- Carries one customer finger on a pneumatic gripper and slides 12.5 mm outward to open. 2,000 a year, greased, in oil mist; keep it light.
- Datum: gripper's centre, level with the finger face, jaws shut; x outward, z up.
- Body: underside at z = 4; T guide 12 wide to z = 7.5, then 18 wide to z = 13; ends at x = 60.
- Finger: M4 at x = 29.5 and 49.5; 3 mm dowels at 12.5 and 39.5.
- Drive pin at x = 22.7: M6 x 0.75 thread, 118 degree seat at z = 8.3, 3.98 shank, pushed by the piston at z = 22.3.
- Pinion on the centre axis: module 0.5, 20 teeth, z = 7.85 to 12.85, inserted from below. It also meshes with the opposite jaw, 3.5 mm away, which has the same shape turned half round.
- Loads: 230 N downward; 70 N outward at z = -60; 71 N at the rack.

The finger's tilting load calls for a long guide, but the opposite jaw starts 3.5 mm away. So a tongue runs 15 mm past the centre beside the pinion, into a notch in the other jaw. It carries the rack and makes the guided length 75 mm shut and 62.5 mm open.

With the drive pin pushing about 82 mm above the finger tip, 70 N there puts 70 x 82 / 62.5 = 92 N on the tongue's end. At the last tooth gap that bends it at about 100 MPa, which 7075 takes, and aluminium keeps the jaw light. The jaw is milled from flat bar, its rack is cut, and it is hard anodised for wear.

The head is 17.91 mm wide and 5.39 mm high, and all four of its faces guide; the neck runs 0.2 mm clear each side. Half of a 13 x 15 mm window at the inner end lets the 11 mm pinion in from below.

The model, in CadQuery:

```python
"""Jaw."""

import cadquery as cq
from math import pi, radians, tan

LENGTH = 120
BOTTOM = 4  # the jaws stand this far below the body
END = LENGTH / 2
LEAD_IN = 0.3  # chamfer at the mouth of every seat
PITCH = {2: 0.4, 4: 0.7, 5: 0.8, 6: 0.75, 18: 1}  # metric threads; M6 and M18 are fine
TAP_ROOM, REAM_ROOM, REAM_STOCK = 1.3, 0.6, 0.2  # how much deeper and smaller a blind hole is drilled
NECK_W, HEAD_W, LIP_Z, ROOF_Z = 12, 18, 7.5, 13
SIDE_PLAY, LIFT_PLAY = 0.09, 0.11  # hard anodising takes 0.05; jaws are then gauged and paired with bodies to 0.02 to 0.04 at the sides
CLEAR = 0.2  # between faces that pass without guiding
GAP, JAW_W, JAW_CHAMFER = 3.5, 24, 0.4
JAW_INNER, FLANGE_T = GAP / 2, BOTTOM - CLEAR
JAW_NECK_W, JAW_HEAD_W = NECK_W - 2 * CLEAR, HEAD_W - SIDE_PLAY
JAW_HEAD_Z, JAW_TOP = LIP_Z + LIFT_PLAY / 2, ROOF_Z - LIFT_PLAY / 2
SIDE_HOLE_X, SIDE_HOLE_Z, SIDE_HOLE_D, SIDE_HOLE_MOUTH = 4.5, 2, 2, 2.8
SIDE_HOLE_DEPTH = 3
FINGER_SCREWS, FINGER_THREAD, FINGER_DEPTH = (29.5, 49.5), 4, 8  # two M4 holes
FINGER_DOWELS, FINGER_DOWEL_D, FINGER_DOWEL_DEPTH = (12.5, 39.5), 3, 5  # H7
DRIVE_X = 22.7
DRIVE_D = 4
DRIVE_THREAD = 6
DRIVE_SEAT_Z = 8.3
SEAT_ANGLE = 118
MODULE, TEETH, PRESSURE_ANGLE, BACKLASH = 0.5, 20, 20, 0.07  # 0.04 is left after hard anodising
PITCH_R, TOOTH_PITCH, DEDENDUM = MODULE * TEETH / 2, pi * MODULE, 1.25 * MODULE
RACK_TIP, RACK_GAPS = PITCH_R - MODULE, [(k + 0.5) * TOOTH_PITCH for k in range(-10, 2)]
TONGUE_L, NOTCH_X, NOTCH_Y = 15, 17, 4.2  # each rack reaches past the middle, into a notch of the other jaw
WINDOW_X, WINDOW_W, POCKET_R = 6.5, 15, 2.6  # the pinion goes in through a window between the jaws, which clears it at the hard stop too


def core(thread):
    return round(thread - PITCH[thread], 1)


def tapped_hole(wp, points, thread, depth):
    return (
        wp.pushPoints(points)
        .cskHole(thread, thread + 2 * LEAD_IN, 90, depth)
        .pushPoints(points)
        .hole(core(thread), depth + TAP_ROOM)
    )


def reamed_hole(wp, points, d, depth):
    return (
        wp.pushPoints(points)
        .cskHole(d, d + 2 * LEAD_IN, 90, depth)
        .pushPoints(points)
        .hole(d - REAM_STOCK, depth + REAM_ROOM)
    )


half = [(JAW_W / 2, 0), (JAW_W / 2, FLANGE_T), (JAW_NECK_W / 2, FLANGE_T), (JAW_NECK_W / 2, JAW_HEAD_Z), (JAW_HEAD_W / 2, JAW_HEAD_Z), (JAW_HEAD_W / 2, JAW_TOP)]
jaw = (
    cq.Workplane("YZ", origin=(JAW_INNER, 0, 0))
    .polyline(half + [(-y, z) for y, z in half[::-1]])
    .close()
    .extrude(END - JAW_INNER)
    .faces(">X")
    .edges("|Z")
    .edges(">Z")
    .chamfer(JAW_CHAMFER)
)

# The inner end has the window for the pinion, and a notch for the other jaw's tongue
window = (
    cq.Workplane("XY")
    .rect(2 * WINDOW_X, WINDOW_W)
    .extrude(ROOF_Z)
    .edges("|Z")
    .fillet(POCKET_R)
)
notch = (
    cq.Workplane("XY", origin=(0, NOTCH_Y + JAW_W / 2, LIP_Z - CLEAR))
    .rect(2 * NOTCH_X, JAW_W)
    .extrude(ROOF_Z)
    .edges("|Z")
    .fillet(POCKET_R)
)
jaw = jaw.cut(window).faces("<Z").edges().chamfer(JAW_CHAMFER).cut(notch)

# The tongue carries the rack, and lengthens the head's bearing in the guide
tongue = (
    cq.Workplane("XY", origin=(0, 0, JAW_HEAD_Z))
    .moveTo(-TONGUE_L, -RACK_TIP)
    .lineTo(WINDOW_X - POCKET_R, -RACK_TIP)
    .tangentArcPoint((POCKET_R, POCKET_R))
    .lineTo(WINDOW_X, -JAW_HEAD_W / 2)
    .lineTo(JAW_CHAMFER - TONGUE_L, -JAW_HEAD_W / 2)
    .lineTo(-TONGUE_L, JAW_CHAMFER - JAW_HEAD_W / 2)
    .close()
    .extrude(JAW_TOP - JAW_HEAD_Z)
)
flank = [((TOOTH_PITCH / 2 + BACKLASH) / 2 + y * tan(radians(PRESSURE_ANGLE)), y) for y in (-DEDENDUM, DEDENDUM)]
tooth_gap = (
    cq.Workplane("XY", origin=(0, -PITCH_R, JAW_HEAD_Z))
    .polyline(flank + [(-x, y) for x, y in flank[::-1]])
    .close()
    .extrude(JAW_TOP - JAW_HEAD_Z)
)
for x in RACK_GAPS:
    tongue = tongue.cut(tooth_gap.translate((x, 0, 0)))
jaw = jaw.union(tongue)

# Finger face
jaw = jaw.copyWorkplane(cq.Workplane(cq.Plane((0, 0, 0), (1, 0, 0), (0, 0, -1))))
jaw = tapped_hole(jaw, [(DRIVE_X, 0)], DRIVE_THREAD, DRIVE_SEAT_Z - TAP_ROOM)
jaw = jaw.pushPoints([(DRIVE_X, 0, -DRIVE_SEAT_Z)]).cskHole(DRIVE_D, core(DRIVE_THREAD), SEAT_ANGLE, ROOF_Z)
jaw = tapped_hole(jaw, [(x, 0) for x in FINGER_SCREWS], FINGER_THREAD, FINGER_DEPTH)
jaw = reamed_hole(jaw, [(x, 0) for x in FINGER_DOWELS], FINGER_DOWEL_D, FINGER_DOWEL_DEPTH)
for side in (1, -1):
    side_face = cq.Plane((SIDE_HOLE_X, side * JAW_W / 2, SIDE_HOLE_Z), (1, 0, 0), (0, side, 0))
    jaw = (
        jaw.copyWorkplane(cq.Workplane(side_face))
        .pushPoints([(0, 0)])
        .cskHole(SIDE_HOLE_D, SIDE_HOLE_MOUTH, 90, SIDE_HOLE_DEPTH)
    )

result = jaw
```
